This rear end of a servo motor carries brake and bearing and leads the wires out on top. Depths count from the frame joint, angles from the top, clockwise seen from behind.

- Frame: 130 square, bore 122, 5.5 deep; M6 threads at radius 66.5, 60° and every 90°; a 3 mm dowel stands out 2.1 at radius 65.6, 212.2°.
- Winding end: 112 across, to depth 9; at the top its trough for the power leads reaches depth 21.5, at radius 54.8.
- Brake: 109.9 across, seated at depth 59; M4 threads at radius 51 (45, 165, 285°); a 3 mm pin stands out 6 behind it at radius 29.5, 90°; lead socket at 351°, depth 47.5 to 52; 25 N m, 10 W.
- Ball bearing 47 × 14, front face at depth 62.5; 250 N radial, 530 N axial. Its retaining ring, 67 × 3, has M3 threads at radius 29.5 (30, 150, 210, 330°).
- Encoder cover: bore 72, joint at depth 78; M3 screws at radius 44.5 (27, 126, 207, 306°).
- Encoder: M3 screws at radius 30 (90, 270°), depth 80.
- Connector plate: 70 above the axis, 47 wide, depth 1.5 to 63; M3 screws at 5.5 (±13.5), 41.5 and 59 (±19.5).
- Protective earth: ring lug 8 across on an M4 screw in the connector box, 63 above the axis, at depth 38.5, 3.3 off the middle toward 270°.
- IP67, about 100 °C; 12,000 a year.

Seats, connector box and screw lugs belong together, and at 12,000 a year one die casting in A380 pays for its tool. The box opens upward, so it needs a slide; everything else draws along the axis.

The front of the bore keeps its casting draft of 1.3° and clears the winding. Only the last 18 mm is turned to 110 for the brake. The bearing's seat is 13.8 deep for a 14 mm ring, so the ring stands 0.2 proud and the retaining ring clamps it.

Between the fins the wall goes down to about 2.9 mm. The 35 fins, 3.3 high and 27 long, add about 52 cm² of cooling surface.

Both spigots carry a groove 1.2 deep for 1.5 mm cord, a 20 % squeeze. Brake screws pass through from behind, so the brake can be pulled tight after it is covered. Their holes open into the sealed room, so each head sits on a bonded seal, 7 × 1. Four pockets core out the thick metal round the bearing.

The part in CadQuery (millimetres):

```python
"""Rear housing.

Origin on the axis in the frame joint; z points forward into the frame and x up, so depths run toward -z.
Stations named *_Z count from the motor's mounting face, 80 in front of the joint.
"""

import math
import cadquery as cq

DRAFT = 1.5
SPIGOT_PLAY = 0.07
LEAD_IN = 0.5
CLEAR = {2: 2.4, 2.5: 2.9, 3: 3.4, 4: 4.5, 6: 6.6}  # clearance holes
HUB_TAP = (3, 8, 10)
BOX_TAP = (3, 7, 9)
PITCH = {2: 0.4, 2.5: 0.45, 3: 0.5, 4: 0.7, 5: 0.8, 6: 1, 12: 1}
SQUARE = 130
FLANGE_T = 12
COLLAR_L = 6
FRAME_D = 126
FRAME_L = 62
FRAME_Z = -FLANGE_T - COLLAR_L
HOUSING_Z = FRAME_Z - FRAME_L
RIB_AT, RIB_W, RIB_ROOT = 32.5, 13, 48
TIE_R = 66.5
TIE_ANGLE = 60
DOWEL_AT = (-55.5, -35)
DOWEL_HOLE, DOWEL_SINK = (3.2, 2.3), 3.8
REAR_MOUTH = 122
SPIGOT_L, CUP_SPIGOT_L, SPIGOT_BORE = 5.2, 3.8, 114
GLAND_AT = 0.5
GLAND_W = 2
GLAND_DEPTH = 1.2
PLATE_T, LUG_L, LUG_W, BARREL_L, FIN_END, STEP_END, HUB_END = 3, 10.5, 12, 36, 63, 70, 78
BARREL_END_D, ROOT_D, STEP_D, HUB_D = 125, 118, 84, 80
FIN_FIRST, FIN_PITCH, FIN_COUNT, FIN_W, FIN_TIP_R = 66, 6, 11, 2.9, 62.3
SCALLOP_D = 10.8
EJECTOR_R, EJECTOR_D, EJECTOR_MARK, EJECTOR_ANGLES = 58, 5, 2.6, (36, 156, 276)
PAD_R, PAD_W, PAD_H, PAD_ANGLES, PAD_SPAN, PAD_DIMPLE = 55, 6.4, 4, (106, 226, 346), 21, 3.4
BOX_W, BOX_FRONT, BOX_TOP, BOX_WALL, BOX_FLOOR = 47, 1.5, 70, 3.7, 60
POWER_WINDOW, BRAKE_WINDOW = (18, 0, 18, 26), (50, -8, 12, 14)  # depth, across, length, width
EARTH_AT = (38.5, -3.3)
EARTH_H = 63
EARTH_BOSS = 9
FLOOR, YOKE_SEAT_L, RETAINER_ROOM_D, REAR_BORE = 59, 18, 68, 41
HUB_FACE, TETHER_PAD, HUB_SCREW_R, TETHER_R, CUP_SPIGOT_BORE = 79.5, 0.5, 29.5, 30, 66.8
RETAINER_ANGLES, TETHER_ANGLES = (30, 150, 210, 330), (90, 270)
CORED_R, CORED_END, HUB_BOSS, HUB_RIB, HUB_RIB_ANGLES = (27, 37.2), 74.5, 6.6, 2.5, (90, 150, 270, 330)
YOKE_SCREW_R, YOKE_SCREW_ANGLES = 51, (45, 165, 285)
POWER_Z = -99
POWER_HOLES = 27
BASE_SCREW_Z, BASE_SCREW_Y = (-121.5, -139), 19.5
CUP_BORE = 72
CUP_LUG_W = 20
CUP_LUG_EDGE = 4
CUP_SCREW_R = 44.5
CUP_SCREW_ANGLES = (27, 126, 207, 306)
REAR_BEARING = (20, 47, 14)
SLIDING = 0.02
RETAINER_T = 3
RETAINER_NIP = 0.2
BRAKE_PIN_ANGLE = 90
REAR_BEARING_Z = HOUSING_Z - FLOOR - RETAINER_T - 0.5
YOKE_D = 110
DOWN = (0, 0, -1)
QUARTERS = (0, 90, 180, 270)


def polar(radius, angle):
    return radius * math.cos(math.radians(angle)), radius * math.sin(math.radians(angle))


def lean(length, angle=DRAFT):
    """How far a drafted wall moves in over that length."""
    return length * math.tan(math.radians(angle))


def outline(points):
    """A sketch through corners (x, y) or (x, y, corner radius)."""
    sketch = cq.Sketch().face(cq.Wire.makePolygon([cq.Vector(*p[:2]) for p in points], close=True))
    for p in points:
        if len(p) > 2:
            corner = cq.selectors.NearestToPointSelector((p[0], p[1], 0))
            sketch = sketch.reset().vertices(corner).fillet(p[2])
    return sketch.reset()


def rounded(length, width, radius, places):
    """A sketch of equal rectangles with rounded corners."""
    return cq.Sketch().push(places).rect(length, width).reset().vertices().fillet(radius).reset()


def turned(points):
    """The half section through corners (r, z) or (r, z, corner radius), revolved about z."""
    return cq.Workplane("XZ").placeSketch(outline(points)).revolve(360, (0, 0, 0), (0, 1, 0))


def level(z):
    return cq.Workplane("XY", origin=(0, 0, z))


def deck(height):
    """A plane on top of the motor: its x runs rearward, its z up."""
    return cq.Workplane(cq.Plane(origin=(height, 0, 0), xDir=(0, 0, -1), normal=(1, 0, 0)))


def drafted(mouth, depth, angle):
    """A solid down from the wire at its mouth, with its walls leaning in."""
    end = mouth.offset2D(-lean(depth, angle))[0].translate(cq.Vector(0, 0, -depth))
    return cq.Solid.makeLoft([mouth, end], True)


def turn(angle):
    return cq.Location((0, 0, 0), (0, 0, 1), angle)


def circle_of(radius, angles):
    return [polar(radius, a) for a in angles]


def pinwheel(angle):
    return [angle + q for q in QUARTERS]


def copies(tool, plane, points):
    """The tool set on each of those points of the plane."""
    return plane.pushPoints(points).eachpoint(lambda place: tool.moved(place), True)


def tapped_hole(d, thread, drilled):
    """A blind tapped hole from z = 0 down, with the drill's point."""
    core = (d - PITCH[d]) / 2
    return turned([(0, 0), (d / 2, 0), (d / 2, -thread), (core, -thread), (core, -drilled), (0, -drilled - lean(core, 20))])


def spigot(bore, z, way, length=SPIGOT_L):
    """The outside of a spigot for that bore with its O-ring groove, from the face at z to its end."""
    r, root = (bore - SPIGOT_PLAY) / 2, bore / 2 - GLAND_DEPTH
    steps = [(r, 0), (r, GLAND_AT), (root, GLAND_AT), (root, GLAND_AT + GLAND_W), (r, GLAND_AT + GLAND_W), (r, length - 0.3), (r - 0.3, length)]
    return [(radius, z + way * along) for radius, along in steps]


def dowel_hole():
    """A blind, countersunk hole for a dowel's free end, from z = 0 down."""
    (d, depth), mouth = DOWEL_HOLE, DOWEL_SINK / 2
    return turned([(0, 0), (mouth, 0), (d / 2, d / 2 - mouth), (d / 2, -depth), (0, -depth)])


def box_plan():
    """Corners of the connector box seen from above: rearward, across."""
    front, rear = BOX_W / 2, BOX_W / 2 - lean(FIN_END - BOX_FRONT, 0.7)
    return [(BOX_FRONT, -front, 1), (FIN_END, -rear, 2), (FIN_END, rear, 2), (BOX_FRONT, front, 1)]


def box_screws():
    """Where the connector base is screwed to the box: rearward, across."""
    front = [(HOUSING_Z - POWER_Z - POWER_HOLES / 2, side * POWER_HOLES / 2) for side in (-1, 1)]
    return front + [(HOUSING_Z - z, side * BASE_SCREW_Y) for z in BASE_SCREW_Z for side in (-1, 1)]


def fin():
    slim = lean(FIN_END - BARREL_L, 1)
    sections = []
    for z, shrink, drop in ((-BARREL_L, 0, 0), (1.2 - FIN_END, slim, 0), (-FIN_END, slim + 0.2, 0.3)):
        plane = cq.Workplane("XY", origin=(FIN_TIP_R - 3.3 - drop, 0, z))
        sections.append(plane.slot2D(6.6 - 2 * shrink, FIN_W - 2 * shrink).val())
    return cq.Solid.makeLoft(sections, True)


def pad():
    """A curved pad on the rear face, centred on +x."""
    inner, outer, side = PAD_R - PAD_W / 2, PAD_R + PAD_W / 2, PAD_SPAN / 2
    slot = (
        level(-FIN_END)
        .moveTo(*polar(outer, -side))
        .threePointArc((outer, 0), polar(outer, side))
        .tangentArcPoint(polar(inner, side), relative=False)
        .threePointArc((inner, 0), polar(inner, -side))
        .tangentArcPoint(polar(outer, -side), relative=False)
        .close()
    )
    return drafted(slot.val(), PAD_H, 4)


def cup_lugs():
    """The four square lugs of the encoder cup's joint, each with its screw in the outer corner."""
    inward = (CUP_LUG_W - 2 * CUP_LUG_EDGE) / 2
    centres = [tuple(v - math.copysign(inward, v) for v in polar(CUP_SCREW_R, a)) for a in CUP_SCREW_ANGLES]
    return rounded(CUP_LUG_W, CUP_LUG_W, 3, centres)


def housing_skin():
    """The rear housing as the die forms it outside, drawn off rearward."""
    root_end = ROOT_D / 2 - lean(FIN_END - BARREL_L, 1)
    fins = [a for q in QUARTERS for k in range(FIN_COUNT) if 27 < (a := (FIN_FIRST + q + k * FIN_PITCH) % 360) < 333]
    x, y = polar(TIE_R, TIE_ANGLE)
    skin = turned([(0, 0), (FRAME_D / 2, 0), (BARREL_END_D / 2, -BARREL_L), (ROOT_D / 2, -BARREL_L, 1), (root_end, -FIN_END, 0.8),
                   (STEP_D / 2 + lean(STEP_END - FIN_END, 3), -FIN_END, 2), (STEP_D / 2, -STEP_END, 0.8),
                   (HUB_D / 2 + lean(HUB_END - STEP_END, 2), -STEP_END, 0.8), (HUB_D / 2, -HUB_END), (0, -HUB_END)])
    # plate over the ends of the frame's ribs, and the screw lugs
    plate = (
        level(-PLATE_T)
        .box(SQUARE, 2 * RIB_AT + RIB_W, PLATE_T, centered=(True, True, False))
        .edges("|Z")
        .fillet(0.8)
    )
    skin = skin.union(plate).union(plate.rotate((0, 0, 0), (0, 0, 1), 90))
    lugs = rounded(LUG_W, 20, 1.5, [turn(q) * cq.Location((x - 0.4, SQUARE / 2 - 10.1, 0)) for q in QUARTERS])
    skin = skin.union(level(-PLATE_T).placeSketch(lugs).extrude(PLATE_T - LUG_L, taper=DRAFT))
    scallop_l = BARREL_L - LUG_L + 0.2
    scallop = cq.Solid.makeCone(SCALLOP_D / 2, SCALLOP_D / 2 + lean(scallop_l), scallop_l, dir=DOWN)
    skin = skin.cut(copies(scallop, level(-LUG_L), circle_of(TIE_R, pinwheel(TIE_ANGLE))))
    one = fin()
    skin = skin.union(cq.Workplane("XY").newObject([one.moved(turn(a)) for a in fins]))
    # round bosses on three fins, with the marks of the ejector pins
    boss = cq.Solid.makeCone(EJECTOR_D / 2, EJECTOR_D / 2 + lean(FIN_END - BARREL_L, 1), FIN_END - BARREL_L + 1)
    mark = cq.Solid.makeCone(EJECTOR_MARK / 2, EJECTOR_MARK / 2 - 0.1, 0.5)
    ejectors = circle_of(EJECTOR_R, EJECTOR_ANGLES)
    skin = skin.union(copies(boss, level(-FIN_END - 0.3), ejectors)).cut(copies(mark, level(-FIN_END - 0.3), ejectors))
    skin = skin.union(deck(BOX_TOP).placeSketch(outline(box_plan())).extrude(RIB_ROOT - BOX_TOP))
    skin = skin.union(level(-HUB_END).placeSketch(cup_lugs()).extrude(HUB_END - FIN_END, taper=-DRAFT))
    # three dimpled pads on the rear face
    one = pad()
    skin = skin.union(cq.Workplane("XY").newObject([one.moved(turn(a)) for a in PAD_ANGLES]))
    dimple = cq.Solid.makeCone(PAD_DIMPLE / 2, PAD_DIMPLE / 2 - 0.3, 2)
    dimples = circle_of(PAD_R, [a + k * PAD_SPAN / 3 for a in PAD_ANGLES for k in (-1, 0, 1)])
    return skin.cut(copies(dimple, level(-FIN_END - PAD_H), dimples))


def box_pocket(above=1):
    """The inside of the connector box with its bosses and its two windows for the leads."""
    depth = BOX_TOP - BOX_FLOOR
    plan = rounded(FIN_END - BOX_FRONT - 2 * BOX_WALL - 1, BOX_W - 2 * BOX_WALL - 2, 2, [((BOX_FRONT + FIN_END) / 2, 0)])
    screw_boss = cq.Solid.makeCone(3.5 + lean(depth, 3), 3.5 - lean(above, 3), depth + above)
    earth_boss = cq.Solid.makeCone(EARTH_BOSS / 2 + 0.3, EARTH_BOSS / 2, EARTH_H - BOX_FLOOR)
    pocket = (
        deck(BOX_FLOOR)
        .placeSketch(plan)
        .extrude(depth + above, taper=-3)
        .cut(copies(screw_boss, deck(BOX_FLOOR), box_screws()))
        .cut(copies(earth_boss, deck(BOX_FLOOR), [EARTH_AT]))
    )
    for back, across, length, width in (POWER_WINDOW, BRAKE_WINDOW):
        window = rounded(length, width, 3, [(back, across)])
        pocket = pocket.union(deck(BOX_FLOOR).placeSketch(window).extrude(-depth, taper=3))
    return pocket


def tether_room(above=1):
    """The room inside the cup's spigot, with two pads for the encoder's flat mounting spring, the tether."""
    depth = HUB_END + CUP_SPIGOT_L + above - HUB_FACE
    room = cq.Solid.makeCone(CUP_SPIGOT_BORE / 2, CUP_SPIGOT_BORE / 2 + lean(depth, 4), depth, (0, 0, -HUB_FACE), DOWN)
    tether_pad = cq.Solid.makeCone(3.9, 3.7, TETHER_PAD, dir=DOWN)
    return cq.Workplane(obj=room).cut(copies(tether_pad, level(-HUB_FACE), circle_of(TETHER_R, TETHER_ANGLES)))


def hub_pockets(above=1):
    """Four pockets core out the hub and its lugs from the brake's side, round the screws' bosses."""
    plan = (
        cq.Sketch()
        .circle(CORED_R[1])
        .push(circle_of(CORED_R[1] - 2, CUP_SCREW_ANGLES))
        .circle(HUB_BOSS)
        .reset()
        .circle(CORED_R[0], mode="s")
        .push(circle_of(HUB_SCREW_R, RETAINER_ANGLES) + circle_of(TETHER_R, TETHER_ANGLES))
        .circle(HUB_BOSS / 2, mode="s")
        .reset()
        .push([turn(a) * cq.Location((CORED_R[1], 0, 0)) for a in HUB_RIB_ANGLES])
        .rect(2 * HUB_BOSS, HUB_RIB, mode="s")
        .reset()
        .clean()
        .vertices()
        .fillet(1)
        .reset()
    )
    mouths = [face.outerWire().translate(cq.Vector(0, 0, above - FLOOR)) for face in plan.faces().vals()]
    return cq.Workplane("XY").newObject([drafted(mouth, CORED_END - FLOOR + above, 2.5) for mouth in mouths])


RETAINER_FLOOR = REAR_BEARING_Z - RETAINER_NIP - HOUSING_Z


def housing_bore():
    """Corners of the rear housing's inside: room for winding and brake, yoke seat, retainer room, bearing seat."""
    yoke, seat, mouth = YOKE_D / 2, (REAR_BEARING[1] + SLIDING) / 2, YOKE_SEAT_L - FLOOR
    front, back = RETAINER_FLOOR, REAR_BEARING_Z - REAR_BEARING[2] - HOUSING_Z
    return [(SPIGOT_BORE / 2, SPIGOT_L), (SPIGOT_BORE / 2 - lean(SPIGOT_L - mouth - 1, 1.3), mouth + 1), (yoke, mouth), (yoke, -FLOOR),
            (RETAINER_ROOM_D / 2, -FLOOR), (RETAINER_ROOM_D / 2, front), (seat + LEAD_IN, front), (seat, front - LEAD_IN), (seat, back),
            (REAR_BORE / 2, back), (REAR_BORE / 2, -HUB_FACE)]


def drilled_holes(d, depth, z, points):
    """Plain holes from z down."""
    return level(z).pushPoints(points).circle(d / 2).extrude(-depth)


hub_tap = tapped_hole(*HUB_TAP).rotate((0, 0, 0), (1, 0, 0), 180).val()
box_tap = tapped_hole(*BOX_TAP).val()

housing = (
    housing_skin()
    .union(turned([(0, 0), *spigot(REAR_MOUTH, 0, 1), (0, SPIGOT_L)]))
    .union(turned([(0, -HUB_END), *spigot(CUP_BORE, -HUB_END, -1, CUP_SPIGOT_L), (0, -HUB_END - CUP_SPIGOT_L)]))
    .cut(box_pocket())
    .cut(tether_room())
    .cut(hub_pockets())
    .cut(turned([(0, SPIGOT_L), *housing_bore(), (0, -HUB_FACE)]))
    .cut(drilled_holes(CLEAR[6], LUG_L, 0, circle_of(TIE_R, pinwheel(TIE_ANGLE))))
    .cut(dowel_hole().translate((*DOWEL_AT, 0)))
    .cut(drilled_holes(DOWEL_HOLE[0], RETAINER_T, RETAINER_FLOOR, circle_of(HUB_SCREW_R, [BRAKE_PIN_ANGLE])))
    .cut(drilled_holes(CLEAR[4], FIN_END - FLOOR, -FLOOR, circle_of(YOKE_SCREW_R, YOKE_SCREW_ANGLES)))
    .cut(drilled_holes(CLEAR[3], HUB_FACE - FLOOR, -FLOOR, circle_of(HUB_SCREW_R, RETAINER_ANGLES)))
    .cut(copies(hub_tap, level(-HUB_END), circle_of(CUP_SCREW_R, CUP_SCREW_ANGLES)))
    .cut(copies(hub_tap, level(-HUB_FACE - TETHER_PAD), circle_of(TETHER_R, TETHER_ANGLES)))
    .cut(copies(box_tap, deck(BOX_TOP), box_screws()))
    .cut(deck(EARTH_H).pushPoints([EARTH_AT]).circle(2).extrude(-9))
)

result = housing
```
